Behind a servo motor's tubular housing (bore 78.5, M4 threads at (±40, 24) and (±24, -40) from the shaft axis) sits this piece, 20,000 a year. Distances run back from the joint face, angles from the horizontal.

It carries a floating 15 x 35 x 11 bearing from -0.5 mm, loaded with 105 N, with a wave spring 1.5 mm high behind it. A 72 mm brake magnet ends at -1 mm, hangs on three M4 screws on a 61 mm circle at 30, 150 and 270 degrees, and passes on 5.1 Nm. Three sockets, 10 x 4.6 mm, pass through at radius 30.9, at 90, 210 and 330 degrees. On the side toward the shaft, the latch of each socket's plug needs another 1.7 mm. A 38 mm encoder rests on two M3 screws at (±23, 0), 15 mm back, and ends at 38.7 mm. On top, 45.5 mm above the axis, sit two 28 mm square connector feet, at ±16 mm and 18.2 mm back, each with four M2.5 screws 22 mm apart. A dust-tight cover closes the rear, on four M3 screws at (±24.5, 35.3) and (±37, -22.3). The earth wire's ring terminal sits under an M4 screw at (32.8, 0), seen from behind, 13 mm back.

One piece has to align bearing, brake and encoder and also form the room for the wiring. I make it an A380 die casting. Spigot, brake seat and bearing bore are turned in one chucking, so they share an axis.

A 4 mm wall crosses the casting at the joint. The bearing hub rises behind it, and the brake magnet bolts to its front, so the 5.1 Nm goes straight into the wall. The bearing bore is 35.015 mm, for a floating ring, and runs to 12 mm, which leaves the 1.5 mm for the wave spring.

The three windows widen toward the front at 5 degrees. That is draft for the die, and it leads the sockets in.

The body is 36 mm long and tapers by 3 degrees a side. It begins with a 3.4 mm lug plate that takes the M4 heads. The top is milled flat for the connectors. Ribs in the ceiling and bosses in the corners keep the screw holes blind, so no dust enters along the threads.

The model, in build123d:

```python
"""Rear housing. z runs back from the joint face, y up, and x to the right as seen from behind.

Names in _X are stations from the motor's mounting face, 120 ahead of the joint face (REAR_X);
names in _Y lie across, along x, and names in _Z are heights above the shaft axis, along y.
"""

import functools
import math
from build123d import *

FLANGE = 89.4
FLANGE_T = 10
STOCK = 0.6  # left on castings where they are machined
DRAFT, CAST_FILLET = 1.5, 0.5
LEAD = 0.5  # lead-in chamfers
SPIGOT_PLAY = 0.04
FLOAT_FIT = 0.015
PITCH = {2: 0.4, 2.5: 0.45, 3: 0.5, 4: 0.7, 5: 0.8}
CLEARANCE = {2: 2.4, 2.5: 2.9, 3: 3.4, 4: 4.5}
GLAND_W = 2
GLAND_DEPTH = 1.25
HOUSING_L = 110
REAR_X = FLANGE_T + HOUSING_L
SIDE = 44  # half the width over the flats
RIB_OUT = 28
REAR_BORE = 78.5
SPIGOT_L = 7
TIE_OUT, TIE_IN = 40, 24
REAR_TIES = [(-TIE_OUT, TIE_IN), (TIE_OUT, TIE_IN), (TIE_IN, -TIE_OUT), (-TIE_IN, -TIE_OUT)]
REAR_BEARING = (15, 35, 11)
REAR_BEARING_X = 119.5
REAR_SEAT = REAR_BEARING[1] + FLOAT_FIT
WAVE_ROOM = 1.5
REAR_L, LUG_T, REAR_TAPER = 36, 3.4, 3
PLATFORM_Z, PLATFORM_HALF = 45.5, 33.5
LEDGE_Z, SKIRT_Z, FOOT_HALF = 19, -27.6, 19
FLUTE_AT, FLUTE_R, FLUTE_DEPTH = 14.5, 5, 1
REAR_WALL = (-1, 3)  # the bearing wall's two faces
ROOM_R, ROOM_TOP, REAR_HOLE = 35.3, 41.2, 22
COVER_BOSS_R, CEILING_RIB_W, CEILING_RIB_Z, BOSS_CORE_L = 3.9, 5.2, 38.6, 28.5
BOSS_CORES = [(-25, 36), (25, 36), (37.5, -22.5), (-37.5, -22.5)]
EARTH_Y, EARTH_X = 32.8, 133
COVER_SCREWS = [(-24.5, 35.3), (24.5, 35.3), (37, -22.3), (-37, -22.3)]
BRAKE_ANGLE = 90
SOCKET_R = 30.9
SOCKET_W = 10
SOCKET_H = 4.6
LATCH_H = 0.5
LATCH_T = 0.7
WINDOW_PLAY = 0.3
BRAKE_D = 72
BRAKE_CIRCLE = 61
BRAKE_SCREW_ANGLE = 30
ENCODER_X = 135
ENCODER_POCKET = 56
ARM_SCREW_Y = 23
SWIVEL_X = 138.2
SWIVEL_Y = 16
BASE_SCREWS = 22
NECK_HOLE = 16
UP = (Align.CENTER, Align.CENTER, Align.MIN)
DOWN = (Align.CENTER, Align.CENTER, Align.MAX)


def polar(r, angle):
    return r * math.cos(math.radians(angle)), r * math.sin(math.radians(angle))


def slope(angle):
    return math.tan(math.radians(angle))


def both_sides(points):
    """A right half, from the top down, and its mirror image."""
    return points + [(-x, *rest) for x, *rest in reversed(points)]


def outline(points, plane=Plane.XY):
    """A sketch through corners (x, y) or (x, y, radius)."""
    clockwise = sum(p[0] * q[1] - p[1] * q[0] for p, q in zip(points, points[1:] + points[:1])) < 0
    with BuildSketch(plane) as sketch:
        Polygon(*[p[:2] for p in (points[::-1] if clockwise else points)], align=None)
        for x, y, *radius in points:
            if radius:
                fillet(sketch.vertices().sort_by_distance((x, y, 0))[0], radius[0])
    return sketch.sketch


def section(points):
    """A half section (r, z), to revolve about z."""
    return outline(points, Plane.XZ)


def rounded_end(core, end):
    """A die's core with its lowest (0) or highest (-1) edges rounded."""
    return core.fillet(CAST_FILLET, core.edges().group_by(Axis.Z)[end])


def tap_drill(d):
    return d - PITCH[d]


def drill_depth(d, thread_depth):
    return thread_depth + 3 * PITCH[d]


def tapped(d, depth):
    """The room of a blind tapped hole, from z = 0 down."""
    core, bottom = tap_drill(d) / 2, drill_depth(d, depth)
    with BuildPart() as part:
        revolve(section([(0, 0), (d / 2, 0), (d / 2, -depth), (core, -depth), (core, -bottom), (0, -bottom - core * slope(20))]), Axis.Z)
    return part.part


def spigot(bore, way, face):
    """From the tip of a spigot to the face that it stands on, with its O-ring groove."""
    r, tip, groove = (bore - SPIGOT_PLAY) / 2, face + way * SPIGOT_L, face + way * SPIGOT_L / 2
    lead_in = [(r - LEAD, tip), (r, tip - way * 2 * LEAD)]
    root, near, far = bore / 2 - GLAND_DEPTH, groove + way * GLAND_W / 2, groove - way * GLAND_W / 2
    return lead_in + [(r, near), (root, near), (root, far), (r, far), (r, face)]


BRAKE_SCREWS = [polar(BRAKE_CIRCLE / 2, BRAKE_SCREW_ANGLE + 120 * k) for k in range(3)]


def rear_corners(z, top, top_radius=1.5):
    """The rear housing's section at z: connector platform, side cheeks, bevelled lower corners and foot."""
    d = (z - LUG_T) * slope(REAR_TAPER)
    return both_sides([
        (PLATFORM_HALF - d, top, top_radius), (PLATFORM_HALF - d, LEDGE_Z - d, 4 + d), (SIDE - d, LEDGE_Z - d, 1.5), (SIDE - d, SKIRT_Z + d, 1.5),
        (30 - d / 3, SKIRT_Z + d, 2), (FOOT_HALF - d, -36 + d / 2, 2), (FOOT_HALF - d, d - SIDE, 2),
    ])


def room_outline():
    """The encoder room at its mouth."""
    with BuildSketch() as sketch:
        Circle(ROOM_R)
        with Locations((0, COVER_SCREWS[2][1] + COVER_BOSS_R)):
            Rectangle(78, 32, align=(Align.CENTER, Align.MIN))
        Rectangle(27.6, 39, align=(Align.CENTER, Align.MAX))
        # corner bosses and two ceiling ribs keep the holes of the cover's and the receptacles' screws blind
        boss_x, boss_y = (v - COVER_BOSS_R for v in COVER_SCREWS[1])
        near, far = (SWIVEL_Y - BASE_SCREWS / 2 + way * CEILING_RIB_W / 2 for way in (-1, 1))
        rib = [(near, ROOM_TOP, 1.4), (near, CEILING_RIB_Z, 1), (far, CEILING_RIB_Z, 1), (far, ROOM_TOP, 1.4)]
        add(outline(both_sides([*rib, (boss_x, ROOM_TOP, 1.4), (boss_x, boss_y, COVER_BOSS_R), (28.3, boss_y, 1.4), (28.3, 0)])))
        fillet([v for v in sketch.vertices() if v.Y < 29], 2.5)
    return sketch.sketch


def boss_cores():
    """They hollow the cover's bosses from the front, outside the O-ring; the housing covers them."""
    with BuildPart() as part:
        with Locations(*[(x, y, -STOCK) for x, y in BOSS_CORES]):
            Cone(2.7, 2.1, BOSS_CORE_L, align=UP)
        fillet(part.edges().group_by(Axis.Z)[-1], 1)
    return part.part


def windows():
    """The three sockets pass the bearing wall here; the draft leads them in."""
    latch = 2 * LATCH_H + LATCH_T  # its room as it rides over the ramp
    with BuildPart() as part:
        with BuildSketch(Plane.XY.offset(REAR_WALL[1])):
            with PolarLocations(SOCKET_R - latch / 2, 3, BRAKE_ANGLE):
                RectangleRounded(SOCKET_H + latch + 2 * WINDOW_PLAY, SOCKET_W + 2 * WINDOW_PLAY, 1)
        extrude(amount=REAR_WALL[0] - STOCK - REAR_WALL[1], taper=-5)
    return part.part


WAVE_FLOOR = REAR_BEARING_X + REAR_BEARING[2] + WAVE_ROOM - REAR_X
ENCODER_SEAT = ENCODER_X - REAR_X


@functools.cache
def rear_housing_casting():
    front, back, tip, seat_top = -STOCK, REAR_L + STOCK, -SPIGOT_L - STOCK, ENCODER_SEAT + STOCK
    seat, hole, wall = REAR_BEARING[1] / 2, REAR_HOLE / 2, REAR_WALL[0] - STOCK
    top = lambda z: PLATFORM_Z + 0.3 + (back - z) * slope(0.8)
    with BuildPart() as part:
        loft([outline(rear_corners(z, top(z)), Plane.XY.offset(z)) for z in (LUG_T, back)], ruled=True)
        # the lug plate repeats the stator housing's section
        plate = lambda z, d: both_sides([
            (PLATFORM_HALF + d, top(z), 1.5), (PLATFORM_HALF + d, 30.5 + d, 1), (35.7 + d, RIB_OUT + d, 1), (SIDE + d, RIB_OUT + d, 1), (SIDE + d, SKIRT_Z - d, 1.5),
            (35.7 + d, SKIRT_Z - d, 1), (RIB_OUT + d, -35.7 - d, 1), (RIB_OUT + d, -SIDE - d, SIDE - TIE_OUT),
        ])
        loft([outline(plate(z, (LUG_T - z) * slope(DRAFT)), Plane.XY.offset(z)) for z in (front, LUG_T)], ruled=True)
        # two shallow round flutes in each cheek run out toward the rear
        for way in (1, -1):
            with Locations(*[Location((way * (SIDE - FLUTE_DEPTH + FLUTE_R), y, front - 1), (0, -way, 0)) for y in (FLUTE_AT, -FLUTE_AT)]):
                Cylinder(FLUTE_R, REAR_L + 3, align=UP, mode=Mode.SUBTRACT)
        # encoder room, bearing hub and bosses
        room = extrude(Pos(0, 0, back) * room_outline(), amount=REAR_WALL[1] - back, taper=1.2, mode=Mode.PRIVATE)
        add(rounded_end(room, 0), mode=Mode.SUBTRACT)
        revolve(section([(0, 0), (24, 0), (24, REAR_WALL[1]), (21.8, REAR_WALL[1], 1), (21, seat_top), (0, seat_top)]), Axis.Z)
        with Locations((ARM_SCREW_Y, 0, REAR_WALL[1]), (-ARM_SCREW_Y, 0, REAR_WALL[1])):
            Cone(4, 3.4, seat_top - REAR_WALL[1], align=UP)
        with BuildSketch(Plane.XY.offset(REAR_WALL[1])):
            with Locations((EARTH_Y + 2.2, 0)):
                SlotOverall(12.8, 8.4)
        extrude(amount=EARTH_X - REAR_X - REAR_WALL[1], taper=3)
        # spigot, brake seat and bearing bore
        r = REAR_BORE / 2
        revolve(section([(0, tip), (r + 0.4, tip), (r + 0.7, front, 0.6), (r + 2, front), (r + 2, 0), (0, 0)]), Axis.Z)
        revolve(section([
            (0, tip), (BRAKE_D / 2 - 0.3, tip), (BRAKE_D / 2 - 0.75, wall, 0.8), (seat - 0.25, wall), (seat - 0.85, WAVE_FLOOR - STOCK, 0.5), (hole - 0.4, WAVE_FLOOR - STOCK),
            (hole - 0.6, (WAVE_FLOOR + ENCODER_SEAT) / 2), (hole - 0.4, seat_top), (0, seat_top),
        ]), Axis.Z, mode=Mode.SUBTRACT)
        add([windows(), boss_cores()], mode=Mode.SUBTRACT)
    return part.part


SWIVELS = [(way * SWIVEL_Y, SWIVEL_X - REAR_X) for way in (-1, 1)]
BASE_HOLES = [(a * BASE_SCREWS / 2, b * BASE_SCREWS / 2) for a in (-1, 1) for b in (-1, 1)]
BASE_THREAD_DEPTH, COVER_THREAD_DEPTH, ARM_THREAD_DEPTH, EARTH_THREAD_DEPTH = 4, 4.6, 7.5, 6.5
NECK_HOLE_DEPTH = 3
NECK_PASSAGE = 14
PASSAGE_DEPTH = 6

seat, hole, pilot = REAR_SEAT / 2, REAR_HOLE / 2, BRAKE_D / 2
with BuildPart() as part:
    add(rear_housing_casting())
    revolve(section([
        (hole, WAVE_FLOOR), (seat, WAVE_FLOOR), (seat, REAR_WALL[0] + LEAD), (seat + LEAD, REAR_WALL[0]), (pilot, REAR_WALL[0]),
        (pilot, LEAD - SPIGOT_L), (pilot + LEAD, -SPIGOT_L), *spigot(REAR_BORE, -1, 0), (FLANGE, 0), (FLANGE, REAR_L),
        (ENCODER_POCKET / 2, REAR_L), (ENCODER_POCKET / 2, ENCODER_SEAT), (hole + LEAD, ENCODER_SEAT), (hole, ENCODER_SEAT - LEAD),
    ]), Axis.Z, mode=Mode.INTERSECT)
    split(bisect_by=Plane((0, PLATFORM_Z, 0), z_dir=(0, 1, 0)), keep=Keep.BOTTOM)
    with Locations(*[Location((x, PLATFORM_Z, z), (-90, 0, 0)) for x, z in SWIVELS]):
        Cylinder(NECK_HOLE / 2, NECK_HOLE_DEPTH, align=DOWN, mode=Mode.SUBTRACT)
        Cylinder(NECK_PASSAGE / 2, PASSAGE_DEPTH, align=DOWN, mode=Mode.SUBTRACT)
        with Locations(*BASE_HOLES):
            add(tapped(2.5, BASE_THREAD_DEPTH), mode=Mode.SUBTRACT)
    with Locations(*REAR_TIES):
        Cylinder(CLEARANCE[4] / 2, LUG_T, align=UP, mode=Mode.SUBTRACT)
    with Locations(*[(x, y, REAR_WALL[0]) for x, y in BRAKE_SCREWS]):
        Cylinder(CLEARANCE[4] / 2, REAR_WALL[1] - REAR_WALL[0], align=UP, mode=Mode.SUBTRACT)
    with Locations(*[(x, y, REAR_L) for x, y in COVER_SCREWS]):
        add(tapped(3, COVER_THREAD_DEPTH), mode=Mode.SUBTRACT)
    with Locations((ARM_SCREW_Y, 0, ENCODER_SEAT), (-ARM_SCREW_Y, 0, ENCODER_SEAT)):
        add(tapped(3, ARM_THREAD_DEPTH), mode=Mode.SUBTRACT)
    with Locations((EARTH_Y, 0, EARTH_X - REAR_X)):
        add(tapped(4, EARTH_THREAD_DEPTH), mode=Mode.SUBTRACT)

result = part.part
```
